This is the upper body of a small ducted quadcopter: it guides the air of four 65 mm propellers, guards them, and ties the motors together. Measured from the middle of the craft and the underside of its rim, the rotor axes stand at x ±50 and y ±46.5 mm, with the blades 4 to 10 mm up; each motor hangs from a metal mount, 16.6 mm wide and 20 to 26.2 mm up, that ends 10.5 mm inboard of its axis and sends a 14.7 mm wide spar inboard to the duct, bonded in and held by an M2 screw 15 mm from that axis, while boards and leads fill the middle up to 34 mm, a lower skin closes the body from 3.6 mm down, panels at both ends need openings of 41 x 20 mm and are each placed by two pins and held by four M2 screws, and a flush hatch of 70 x 77 mm, held by four M2 screws, closes the top. It must take 50 N on any motor mount or on the rim, let an 11.5 x 5.2 mm plug pass from each arm to the inside, and be made 500 times a year.

One moulding in PA6-GF30 joins spine, rim, ducts and arms, so no joint lies between one arm and the next. The skin is 0.85 mm thick and the duct walls 0.8 to 1.1 mm, to keep a flying part light; only where an arm meets them do the duct walls grow to about 2 mm.

The bores are 66 mm at a throat 12 mm up, where the mould parts, and widen slightly both ways. A 4 mm lip leads the air in. The rim rises to 16.5 mm and the duct walls reach down to its underside, so together they cover the blades from the side.

The arms are channels, open below and at the end, which take the metal spars from the core's side. Two 1 mm bulkheads across each pair of arms carry the bending of one over to the other; they start 18 mm up, so leads pass beneath.

The plug's window is three overlapping 6.4 mm holes, 12.6 mm long in all. The spine reaches about 35.5 mm and has a recessed opening on top for access. Slides form the two end openings.

CAD program (build123d, mm):

```python
"""Shell. Spine, rim, ducts and arms in one piece."""

import functools
import math
from build123d import *

WIDTH, LENGTH, HEIGHT = 183, 197.5, 60
DRAFT = 0.6
SLOPE = math.tan(math.radians(DRAFT))
UP, DOWN = (Align.CENTER, Align.CENTER, Align.MIN), (Align.CENTER, Align.CENTER, Align.MAX)
SIDES = (-1, 1)
M2_CLEAR = 2.2
ROTOR_X, ROTOR_Y = 50, 46.5
ROTORS = [(-ROTOR_X, ROTOR_Y), (ROTOR_X, ROTOR_Y), (ROTOR_X, -ROTOR_Y), (-ROTOR_X, -ROTOR_Y)]
HALF_W = WIDTH / 2
RIM_R = HALF_W - ROTOR_X
HALF_L = ROTOR_Y + RIM_R
RIM_H, RIM_EDGE, CORNER_R = 16.5, 1, 1.5
NOTCH_X, NOTCH_Y = 69.5, 8.8  # floor of the side notch; its cheeks run at 45 degrees
BORE_R, THROAT, LIP_R = 33, 12, 4
WALL, DUCT_WALL = 0.85, 1.1
DUCT_SLOPE = math.tan(math.radians(0.65))  # the outlet's flare, and the draft behind the duct wall
SEAM = 3.6  # where the shell stands on the belly
SPINE_MID, SPINE_END = 36.3, 32.2
SHOULDER, SHOULDER_SWELL, FOOT, FOOT_SWELL, SWELL_L, SPINE_BLEND = 11.5, 13.7, 37.2, -1.2, 72, 9
ARM_W, ARM_LOW, ARM_TOP, ARM_END, ARM_ROOT_R = 16.6, 20, 26.2, 39.5, 4
ARM_FOOT = 0.6  # the duct wall leans in by this much under each arm
CHANNEL_R = BORE_R - ARM_FOOT - 0.15  # the duct wall inside an arm
WIRE_HOLE, WIRE_PITCH, WIRE_TILT, WIRE_Z = 6.4, 3.1, 25, 22.6  # three holes in a row make the window that a motor's plug passes
BULKHEAD_Y, BULKHEAD_T, BULKHEAD_LOW = 7, 1, 18  # two across each waist, in line with the sides of the arms
CAP_H = ARM_TOP - ARM_LOW
CAP_BACK = ROTOR_X - ARM_END
CORE_DRAFT = 4
CORE_SLOPE = math.tan(math.radians(CORE_DRAFT))
GLUE = 0.12
LEAD_IN = 0.3
TONGUE_W, TONGUE_H, TONGUE_KNEE, TONGUE_R, TROUGH_END = ARM_W - 2 * (WALL + GLUE), CAP_H - WALL - GLUE, 19, 20, 6  # lengths from the motor's axis
PILOT_X = 15
PILOT_D = 5
PILOT_Z = 1.6
SEAT_RIB_Y = 3
HATCH_X, HATCH_Y, HATCH_R, HATCH_CORNER, HATCH_GAP = 35, 38.5, 37.6, 3.2, 0.2
HATCH_T, SKIRT_EXTRA = 1, 0.7
OPENING_X, LEDGE = 26, 3.2
GATE_AT, GATE_HOLE = 26.2, 5  # how far from the middle the shell's four gates are drilled off, and the drill's size
HATCH_SCREW_X, HATCH_PITCH = 32.6, 14
PANEL_SCREW_X, PANEL_SCREW_Z, PANEL_PITCH = 23, 14.1, 12.2
WINDOW_W, WINDOW_H, WINDOW_Z, WINDOW_R = 41, 20, 16.6, 4
PLATE_W, PLATE_T, PLATE_PLAY, PLATE_LIP, STOP_Y = 5.2, 3, 0.05, 1.2, 3.5  # nut plates and their seats
PIN_X = 8
PIN_Z = 28.8
PIN_HOLE = 2
RIB = 0.9
INSERT_D = 3
INSERT_L = 3


def blend(a, b, over):
    """The greater of a and b, with the corner between them rounded."""
    return max(a, b) + max(over - abs(a - b), 0) ** 3 / (6 * over**2)


def swell(distance, length):
    """Fades smoothly from 1 to 0 over the length."""
    return math.cos(math.pi / 2 * min(abs(distance) / length, 1)) ** 2


def height(x, y):
    """The upper surface: the spine's top, its flank, and the deck, which rises to the arm over each duct."""
    x, y = abs(x), abs(y)
    top = SPINE_MID - (SPINE_MID - SPINE_END) * (y / HALF_L) ** 2
    shoulder, foot = SHOULDER + SHOULDER_SWELL * swell(y, SWELL_L), FOOT + FOOT_SWELL * swell(y, SWELL_L)
    steep = (top - RIM_H) / (foot - shoulder)
    off_arm = max(math.hypot(max(x - ARM_END, 0), y - ROTOR_Y) - ARM_W / 2 - 2, 0)
    deck = RIM_H + (ARM_TOP - RIM_H) * swell(off_arm, 14)
    return blend(-blend(-top, -RIM_H - steep * (foot - x), SPINE_BLEND * steep), deck, SPINE_BLEND * steep)


def normal(x, y, step=1.5):
    return Vector(height(x - step, y) - height(x + step, y), height(x, y - step) - height(x, y + step), 2 * step).normalized()


@functools.cache
def spine(depth=0, skirt=0):
    """The front right quarter of all that lies this deep under the upper surface, and by skirt deeper on the flank: a loft through sections."""
    across = [3 * k - 7.5 for k in range(21)] + [57, 62, 68, 76, 86, 100]
    spans, sections = len(across) - 3, []
    for y in range(-8, 93, 4):
        points = [(x, y, height(x, y) - (depth + skirt * swell(min(abs(x) - 29, 0), 9)) / normal(x, y).Z) for x in across]
        with BuildLine() as section:
            BSpline(points, [0] * 3 + list(range(spans + 1)) + [spans] * 3, 3)
            Polyline(points[-1], (across[-1], y, -10), (across[0], y, -10), points[0])
        sections.append(section.wire())
    return Solid.make_loft(sections)


def whole(quarter):
    """A front right quarter, trimmed to the two middle planes and mirrored about them."""
    part = quarter & Solid.make_box(WIDTH, LENGTH, 4 * HEIGHT, Plane.XY.offset(-2 * HEIGHT))
    for plane in (Plane.XZ, Plane.YZ):
        part = part.solid().fuse(part.mirror(plane), glue=True)
    return part


def plan(inset=0, corner=CORNER_R):
    """The outline of the rim, with a notch in each side."""
    cheek, shift = HALF_W - NOTCH_X + 5, inset * math.tan(math.radians(22.5))
    with BuildSketch() as outline:
        RectangleRounded(2 * (HALF_W - inset), 2 * (HALF_L - inset), RIM_R - inset)
        x, y = NOTCH_X - inset, NOTCH_Y + shift
        with PolarLocations(0, 2):
            Polygon((x + cheek, -y - cheek), (x + cheek, y + cheek), (x, y), (x, -y), align=None, mode=Mode.SUBTRACT)
        if corner:
            fillet([v for v in outline.vertices() if abs(v.Y) < ROTOR_Y - 5], corner)
    return outline.sketch


def between_ducts(x, y, radius, corner):
    """The outline amidships that keeps the radius from all four rotors."""
    with BuildSketch() as outline:
        Rectangle(2 * x, 2 * y)
        with Locations(*ROTORS):
            Circle(radius, mode=Mode.SUBTRACT)
        fillet(outline.vertices(), corner)
    return outline.sketch


def hatch_prism(grow, depth):
    """A quarter of the hatch's outline, grown all round, from this deep under the surface upward."""
    prism = extrude(Pos(0, 0, THROAT) * between_ducts(HATCH_X + grow, HATCH_Y + grow, HATCH_R - grow, HATCH_CORNER + grow), SPINE_MID)
    return (prism & Solid.make_box(HALF_W, HALF_L, HEIGHT, Plane((-2, -2, 0)))) - spine(depth, SKIRT_EXTRA)


def sculpted_face(part):
    return max(part.faces().filter_by(GeomType.BSPLINE), key=lambda face: face.bounding_box(optimal=False).diagonal)


DUCTS = [Pos(x, y) * Rot(Z=0 if x > 0 else 180) for x, y in ROTORS]  # the arm comes from -X
DUCT = DUCTS[1]
REAR = Pos(0, -HALF_L, SEAM) * Rot(X=90 - DRAFT) * Pos(0, -SEAM)  # on the end wall: X across, Y up, Z outward
FRONT = Rot(Z=180) * REAR
SKIRT = Plane((HATCH_SCREW_X, 0, height(HATCH_SCREW_X, HATCH_PITCH / 2) - 0.1), (0, 1, 0), normal(HATCH_SCREW_X, 0)).location
SKIRT_SEAT = HATCH_T + SKIRT_EXTRA + WALL + 0.3
GATES = [Vector(x, y).normalized() * GATE_AT for x, y in ROTORS]
PANEL_SCREWS = [(i * PANEL_SCREW_X, PANEL_SCREW_Z + j * PANEL_PITCH / 2) for i in SIDES for j in SIDES]
PANEL_PINS = [(side * PIN_X, PIN_Z) for side in SIDES]
WIRE_HOLES = [Pos(-CHANNEL_R, k * WIRE_PITCH, WIRE_Z) * Rot(Y=90 + WIRE_TILT) for k in (*SIDES, 0)]  # from a duct's axis; Z points down and out through the duct


@functools.cache
def skin():
    """A quarter of the shell's outside, as one solid; the arm still reaches down as a fin."""
    with BuildSketch() as inlet:
        Circle(BORE_R - THROAT * SLOPE)
        with Locations((-CAP_BACK - BORE_R / 2, 0)):
            SlotCenterToCenter(BORE_R + 1, ARM_W + 2 * ARM_LOW * SLOPE, mode=Mode.SUBTRACT)
        fillet([v for v in inlet.vertices() if v.X < -BORE_R / 2], ARM_ROOT_R)
    intake = extrude(inlet.sketch, 45, taper=-DRAFT)
    arm_end = extrude(Pos(0, 0, SEAM - 1) * Rectangle(2 * (CAP_BACK - (ARM_LOW - SEAM + 1) * SLOPE), 2 * ARM_W), 30, taper=-DRAFT)
    recess = hatch_prism(HATCH_GAP, HATCH_T)
    with BuildPart() as body:
        extrude(Pos(0, 0, SEAM) * plan(), 45, taper=DRAFT)
        add(spine(), mode=Mode.INTERSECT)
        fillet([edge for edge in sculpted_face(body).edges() if min(edge.center().X, edge.center().Y) > -7], RIM_EDGE)
        add(DUCT * intake, mode=Mode.SUBTRACT)
        fillet(sculpted_face(body).inner_wires()[0].edges(), LIP_R)
        add([DUCT * arm_end, recess], mode=Mode.SUBTRACT)
    return body.part


def diffuser():
    """The duct below its throat, and the air under the arm."""
    knee = THROAT - 0.5
    r = BORE_R + ARM_FOOT * (THROAT - knee) / (ARM_LOW - THROAT)
    with BuildPart() as air:
        with BuildSketch(Plane.XZ):
            Polygon((0, -1), (r + (knee + 1) * DUCT_SLOPE, -1), (r, knee), (BORE_R - ARM_FOOT, ARM_LOW), (0, ARM_LOW), align=None)
        revolve()
    return DUCT * air.part


def duct_back():
    """The hidden face of the duct wall."""
    return DUCT * Pos(0, 0, -2) * Cone(BORE_R + DUCT_WALL - (THROAT + 2) * DUCT_SLOPE, BORE_R + DUCT_WALL + (48 - THROAT) * DUCT_SLOPE, 50, align=UP)


def bulkheads():
    """Two walls across a waist, which carry the bending of one arm over to the other."""
    with BuildPart() as walls:
        with BuildSketch(Plane.XY.offset(BULKHEAD_LOW)):
            with Locations((0, ROTOR_Y)), GridLocations(0, 2 * BULKHEAD_Y, 1, 2):
                Rectangle(ROTOR_X, BULKHEAD_T)
        extrude(amount=SPINE_MID - BULKHEAD_LOW, taper=-DRAFT)
    return walls.part


def panel_plate_seat():
    """Behind an end wall: a nut plate slides up along a rib and under a lip, until an arch centres it."""
    r, deep, rib = PLATE_W / 2 + PLATE_PLAY, PLATE_T + PLATE_PLAY, RIB + 0.2
    lip, back = r - PLATE_LIP, -deep - rib
    top_screw = Plane((FRONT * Pos(-PANEL_SCREW_X, PANEL_SCREW_Z + PANEL_PITCH / 2, -WALL)).position)
    with BuildPart() as seat:
        with BuildSketch(top_screw):
            Polygon((r, WALL / 2), (r, -deep), (lip, -deep), (lip, back), (r + rib, back), (r + rib, WALL / 2), align=None)
        extrude(amount=-PANEL_PITCH, taper=DRAFT)
        with BuildSketch(top_screw):
            Polygon((-1, WALL / 2), (-1, back), (r + rib, back), (r + rib, WALL / 2), align=None)
        extrude(amount=2 * PLATE_W, taper=-DRAFT)
        with Locations(top_screw.location * Rot(X=90)):
            Cylinder(r, 2 * deep, mode=Mode.SUBTRACT)
            Cylinder(lip, 4 * deep, mode=Mode.SUBTRACT)
    return seat.part


def hatch_plate_seat():
    """Under a flank: a flat for the nut plate, with ribs that stop it uphill and at its ends."""
    low, high = [(SKIRT * Pos(0, k * (PLATE_W / 2 + 0.3), -SKIRT_SEAT)).position for k in SIDES]
    end = (HATCH_PITCH + PLATE_W) / 2 + PLATE_PLAY
    with BuildPart() as seat:
        with BuildSketch(Plane.XY.offset(RIM_H)):
            with Locations(*[(low.X - 0.5, y) for y in (STOP_Y, end + RIB / 2 + 0.1)]):
                Rectangle(PLATE_W - 0.8, RIB, align=(Align.MAX, Align.CENTER))
        extrude(amount=SPINE_MID - RIM_H, taper=-DRAFT)
        with Locations(SKIRT * Pos(0, 0, 0.8 - SKIRT_SEAT - PLATE_T)):
            Box(4 * end, 4 * end, end, align=DOWN, mode=Mode.SUBTRACT)
        with Locations(SKIRT * Pos(0, PLATE_W / 2 + PLATE_PLAY, -SKIRT_SEAT)):
            Box(2 * end, 2 * end, end, align=(Align.CENTER, Align.MAX, Align.MAX), mode=Mode.SUBTRACT)
        with BuildSketch(Plane.XZ):
            Polygon((high.X, high.Z), (low.X, low.Z), (low.X, SPINE_MID), (high.X, SPINE_MID), align=None)
        extrude(amount=end + RIB / 2, both=True)
    return seat.part


@functools.cache
def hollow():
    """A quarter of the room inside the shell, under the hatch's ledge and round the bulkheads and the seats of the nut plates."""
    duct, inner_parts = duct_back(), [hatch_prism(HATCH_GAP + WALL, HATCH_T + WALL), hatch_plate_seat(), panel_plate_seat(), bulkheads()]
    with BuildPart() as room:
        extrude(Pos(0, 0, -1) * plan(WALL - (SEAM + 1) * SLOPE), 45, taper=DRAFT)
        add(spine(WALL), mode=Mode.INTERSECT)
        add(duct, mode=Mode.SUBTRACT)
        fillet(sculpted_face(room).inner_wires()[0].edges(), LIP_R - WALL)
        for part in inner_parts:
            add(part, mode=Mode.SUBTRACT)
    return room.part


def tongue(wall, draft, start):
    """The spar (tongue) of a motor's metal mount (cap), which deepens toward the duct wall; wall is what is taken off its top and sides."""
    top, r, end = TONGUE_H - wall, TONGUE_R + wall, BORE_R + 1
    knee, root = (-TONGUE_KNEE, top), (-end, top + r - math.sqrt(r**2 - (end - TONGUE_KNEE) ** 2))
    with BuildPart() as beam:
        with BuildSketch(Plane.XZ):
            with BuildLine():
                Polyline(root, (-end, 0), (-start, 0), (-start, top), knee)
                TangentArc(knee, root, tangent=(-1, 0))
            make_face()
        extrude(amount=ARM_W, both=True)
        with BuildSketch():
            with Locations((-start, 0)):
                Rectangle(end, TONGUE_W - 2 * wall, align=(Align.MAX, Align.CENTER))
        extrude(amount=2 * CAP_H, taper=draft, mode=Mode.INTERSECT)
        fillet([edge for edge in beam.edges() if edge.center().Z > top - 0.1 and 1 - end < edge.center().X < -start - 1 and abs(edge.center().Y) > 1], LIP_R - WALL - wall)
    return beam.part


def arm_seats():
    """What places a cap in its arm: a boss with an insert near the mouth, and two ribs over the tongue's root."""
    beam = tongue(0, DRAFT, TROUGH_END)
    with BuildPart() as seats:
        with Locations((-PILOT_X, 0, PILOT_Z)):
            Cone(PILOT_D / 2, PILOT_D / 2 + CAP_H * CORE_SLOPE, CAP_H, align=UP)
            chamfer(seats.edges().sort_by(Axis.Z)[0], LEAD_IN / 2)
            Cylinder(INSERT_D / 2, INSERT_L, align=UP, mode=Mode.SUBTRACT)
            Cylinder(M2_CLEAR / 2, CAP_H, align=UP, mode=Mode.SUBTRACT)
            Cone(INSERT_D / 2 + LEAD_IN / 2, INSERT_D / 2 - LEAD_IN / 2, LEAD_IN, align=UP, mode=Mode.SUBTRACT)
    with BuildPart() as ribs:
        with Locations((2.5 - BORE_R, 0, CAP_H)), GridLocations(0, 2 * SEAT_RIB_Y, 1, 2):
            Box(5, RIB, 2 * CAP_H, align=UP)
        add(beam, mode=Mode.SUBTRACT)
    return DUCT * Pos(0, 0, ARM_LOW) * (seats.part + ribs.part)


@functools.cache
def channel():
    """The room inside an arm, open below and at its end."""
    rise, seats = 20, arm_seats()
    with BuildPart() as room:
        with BuildSketch(Plane((ARM_END / 2 + 7, ROTOR_Y, ARM_LOW - 1))):
            Rectangle(ARM_END - 12, ARM_W - 2 * WALL + 2 * SLOPE)
        extrude(amount=rise, taper=DRAFT)
        add(spine(WALL), mode=Mode.INTERSECT)
        fillet(sculpted_face(room).edges().sort_by(SortBy.LENGTH)[-2:], LIP_R - WALL)
        with Locations(DUCT * Pos(0, 0, ARM_LOW - 2)):
            Cone(CHANNEL_R + 2 * DUCT_SLOPE, CHANNEL_R + (2 - rise) * DUCT_SLOPE, rise, align=UP, mode=Mode.INTERSECT)
        add(seats, mode=Mode.SUBTRACT)
    return room.part


def opening():
    """The way in under the hatch."""
    return extrude(Pos(0, 0, ARM_LOW + 4) * between_ducts(OPENING_X + 0.2, HATCH_Y - LEDGE + 0.5, HATCH_R + LEDGE - 0.5, 2.5), 14, taper=3)


def window(length):
    """The opening in an end wall, behind its panel."""
    return extrude(Pos(0, WINDOW_Z, -WALL) * RectangleRounded(WINDOW_W, WINDOW_H, WINDOW_R), length, taper=-DRAFT)


def duct_skirt():
    """The duct wall below the seam."""
    return (duct_back() & Box(2 * WIDTH, 2 * LENGTH, SEAM, align=UP)) - diffuser()


body, skirt, voids = skin(), duct_skirt(), [diffuser(), opening(), hollow(), channel(), FRONT * window(2 * WALL)]
with BuildPart() as quarter:
    add(body)
    for void in voids:
        add(void, mode=Mode.SUBTRACT)
    add(skirt)
    with Locations(*[FRONT * Pos(x, z) for x, z in PANEL_SCREWS], SKIRT * Pos(HATCH_PITCH / 2, 0, -2)):
        Cylinder(M2_CLEAR / 2, 4, mode=Mode.SUBTRACT)
    with Locations(*[FRONT * Pos(x, z) for x, z in PANEL_PINS]):
        Cylinder(PIN_HOLE / 2, 4 * WALL, mode=Mode.SUBTRACT)
    with Locations(*[DUCT * place for place in WIRE_HOLES]):
        Cylinder(WIRE_HOLE / 2, 2 * WIRE_HOLE, mode=Mode.SUBTRACT)
    with Locations(Pos(GATES[1]) * Pos(0, 0, SPINE_MID)):
        Cylinder(GATE_HOLE / 2, 6, align=DOWN, mode=Mode.SUBTRACT)

result = whole(quarter.part)
```
